A 5.4 kg battery stands in a tray on the floor of an off-road vehicle and must not jump out on bumps of 5 g, which is 265 N upward. This piece lies across its top, over the 120 mm width, and is pulled down by two long M6 screws 133 mm apart. The terminals are 14 mm studs, 60 mm either side of the battery's middle, and cables cross 28 mm above its top. The place is dry but shakes, and 80 are needed a year.

A flat strip is the obvious answer, but it is too weak. If the battery pushes at the middle, 265 N over 133 mm bends it with 8.8 N m, and a strip 30 × 2 mm would see some 440 MPa. With both long edges bent up to 14 mm, the same sheet becomes a channel with ten times the section modulus, and the stress falls to about 46 MPa.

The edges point up, so the smooth side lies on the battery's case and the screw heads sit in the trough. At 14 mm they stay under the cables, and the 30 mm width keeps 38 mm from each terminal stud. The strap is 152 mm long, which leaves 9.5 mm beyond the centre of each 6.6 mm hole. It is S235, cut by laser, bent twice and tumbled; powder coating covers edges that might otherwise rub a cable.

The part in FreeCAD (millimetres):

```python
"""Battery strap."""

import FreeCAD as App
import Part
from FreeCAD import Vector

CLEAR = {3: 3.4, 4: 4.5, 5: 5.5, 6: 6.6, 8: 9, 10: 11, 12: 13.5}  # clearance holes
STRAP = (152, 30, 14)
STRAP_T = 2
STRAP_SCREWS = 133


def channel(length, y0, y1, legs, t, radius):
    """A sheet that lies on z = 0 from y0 to y1 and is bent up at each end to the heights in legs."""
    points = [(y0 + t, t), (y0 + t, legs[0]), (y0, legs[0]), (y0, 0),
              (y1, 0), (y1, legs[1]), (y1 - t, legs[1]), (y1 - t, t)]
    points.append(points[0])
    profile = Part.makePolygon([Vector(-length / 2, y, z) for y, z in points])
    shape = Part.Face(profile).extrude(Vector(length, 0, 0))
    for z, r in ((0, radius + t), (t, radius)):
        bends = [e for e in shape.Edges
                 if abs(e.CenterOfMass.x) < 1e-6 and abs(e.CenterOfMass.z - z) < 1e-6]
        shape = shape.makeFillet(r, bends)
    return shape


length, width, high = STRAP
part = channel(length, -width / 2, width / 2, (high, high), STRAP_T, STRAP_T)
for x in (-STRAP_SCREWS / 2, STRAP_SCREWS / 2):
    part = part.cut(Part.makeCylinder(CLEAR[6] / 2, high, Vector(x, 0, -high / 2)))

result = part
Part.show(result)
```
